Inside a robot joint, a thin steel tube carries wires through the motor and turns with the joint's output. This hub holds the tube's front end to the output flange.

Datum: the flange's front face, with depths measured inward.
- The flange has a recess Ø36.4 and 2.5 mm deep, then a Ø20 bore to 8.5 mm. Four M2.5 threads lie in the recess on Ø28 and run through into the gear's grease.
- The tube is Ø14.99 outside and Ø13 inside. It must run true to the flange, since its far end drives an angle encoder.
- From 9 mm inward, the gear's input spins at up to 3,000 rpm. Nothing may touch it.
- A neighbouring part closes over the front face, so the hub may not stand out of it.
- Gear grease must not leak past. The only torque is the drag of a lip seal and a small bearing.
- 3,000 a year.

Load is slight here; what counts is that the tube runs true and can't work loose. I turn the hub from 6061-T6: a disc with a boss behind it.

The boss is Ø19.97, so the Ø20 bore centres it. Its seat for the tube is Ø14.95, which gives 0.04 mm of interference over about 7 mm of length. That carries seal drag without a key or glue. A lip 0.6 mm thick at the front stops the tube at a known depth, and its Ø13.4 opening doesn't narrow the way for the wires.

The disc is Ø36 and 2.3 mm thick, so its front lies 0.2 mm under the flange's face. A 2.5 mm disc would fill the recess and end flush, but only at nominal size: with the usual ±0.1 mm on both disc and recess, it could stand out by 0.2 mm and hold the neighbour off. At 2.3 mm, the worst pair ends flush. Four countersunk M2.5 screws keep their heads flush with the disc. The disc's flat back takes sealant against the grease. Thread lock on the screws seals their through threads and keeps them from working loose. The boss ends at 8.3 mm, 0.7 mm short of the spinning gear input.

The part in build123d (millimetres):

```python
"""Large shaft hub. Z is the joint's axis: the flange's front face lies at Z = -79.5, and inward is +Z."""

import math
from collections import namedtuple
from build123d import *

BREAK = 0.3  # broken edge
PILOT = 0.015  # a side, off a locating spigot
CLOSE = 0.005  # a side, by which the tube's outside is under its nominal Ø15
TIGHT = 0.02  # a side, on steel that is pressed into aluminium
PITCH = {2: 0.4, 2.5: 0.45, 3: 0.5, 4: 0.7, 6: 1, 8: 1}  # M8 is a fine thread
CLEAR = {2: 2.4, 2.5: 2.9, 3: 3.4, 4: 4.5, 8: 9}
SUNK_HEAD = 2.24  # ISO 10642, times the thread
HUB_SCREW = 2.5
HUB_DISC = 2.5  # depth of the flange's recess, on whose floor the disc lies
HUB_SUNK = 0.2  # the disc's front lies so far under the flange's face, so that it can't stand out
HUB_STOP = 0.8  # depth of the tube's end under the flange's face

Module = namedtuple("Module", "front spline_z tube disc_r hub_boss_r hub_circle")
LARGE = Module(
    front=-79.5,  # the flange's front face
    spline_z=-71,  # the inner end of the flange's bore, 8.5 mm from its front face
    tube=(13, 15),  # nominal bore and outside
    disc_r=18, hub_boss_r=10, hub_circle=28,
)
Holes = namedtuple("Holes", "plane spots d depth thread sink cone ream", defaults=(0, None, 0, False))


def polar(r, angle):
    return r * math.cos(math.radians(angle)), r * math.sin(math.radians(angle))


def circle(d, angles):
    """Places on a bolt circle: at the given angles, or so many evenly spaced astride the X axis."""
    if isinstance(angles, int):
        angles = [(k + 0.5) * 360 / angles for k in range(angles)]
    return [polar(d / 2, a) for a in angles]


def below(z):
    return Plane((0, 0, z), x_dir=(1, 0, 0), z_dir=(0, 0, -1))


def chamfered(corners):
    """The outline through (r, z) corners; a third number chamfers its corner."""
    points = []
    for before, here, after in zip(corners[-1:] + corners[:-1], corners, corners[1:] + corners[:1]):
        for other in (before, after) if len(here) > 2 else (here,):
            share = here[2] / math.dist(here[:2], other[:2]) if len(here) > 2 else 0
            points.append((here[0] + (other[0] - here[0]) * share, here[1] + (other[1] - here[1]) * share))
    return points


def half_section(corners):
    with BuildSketch(Plane.XZ) as sketch:
        with BuildLine():
            Polyline(*chamfered(corners), close=True)
        make_face()
    return sketch.sketch


def drill(*sets):
    """Cuts sets of holes into the part that is being built."""
    for h in sets:
        core = (h.d - PITCH[h.d] if h.thread else h.d) / 2
        wall = [(h.d / 2, 0)]
        if h.sink:
            wall = [(h.sink[0] / 2, 0), (h.sink[0] / 2, -h.sink[1]), (h.d / 2, -h.sink[1])]
        if h.cone:
            wall = [(h.cone / 2, 0), (h.d / 2, (h.d - h.cone) / 2)]
        wall += [(h.d / 2, -h.thread), (core, -h.thread), (core, -h.depth)] if 0 < h.thread < h.depth else [(h.d / 2, -h.depth)]
        cutter = Solid.revolve(half_section([(0, 0), *wall, (0, -h.depth)]).face(), 360, Axis.Z)
        with Locations(*seats(h)):
            add(cutter, mode=Mode.SUBTRACT)


def seats(h, lift=0):
    """A location at each hole of a set, with Z pointing out of it."""
    return [h.plane.location * Pos(u, v, lift) for u, v in h.spots]


def hub_holes(j):
    return Holes(below(j.front + HUB_SUNK), circle(j.hub_circle, 4), CLEAR[HUB_SCREW], HUB_DISC - HUB_SUNK, cone=SUNK_HEAD * HUB_SCREW)


def shaft_hub_profile(j):
    sink, boss, nose, stop = j.front + HUB_DISC, j.hub_boss_r - PILOT, j.spline_z - 0.2, j.front + HUB_STOP
    bore, seat, front = j.tube[0] / 2 + 0.2, j.tube[1] / 2 - CLOSE - TIGHT, j.front + HUB_SUNK
    return [(bore, front, BREAK), (j.disc_r, front, BREAK), (j.disc_r, sink, BREAK), (boss, sink), (boss, nose, BREAK), (seat, nose, BREAK), (seat, stop), (bore, stop)]


j = LARGE

with BuildPart() as part:
    revolve(half_section(shaft_hub_profile(j)))
    drill(hub_holes(j))

result = part.part
```
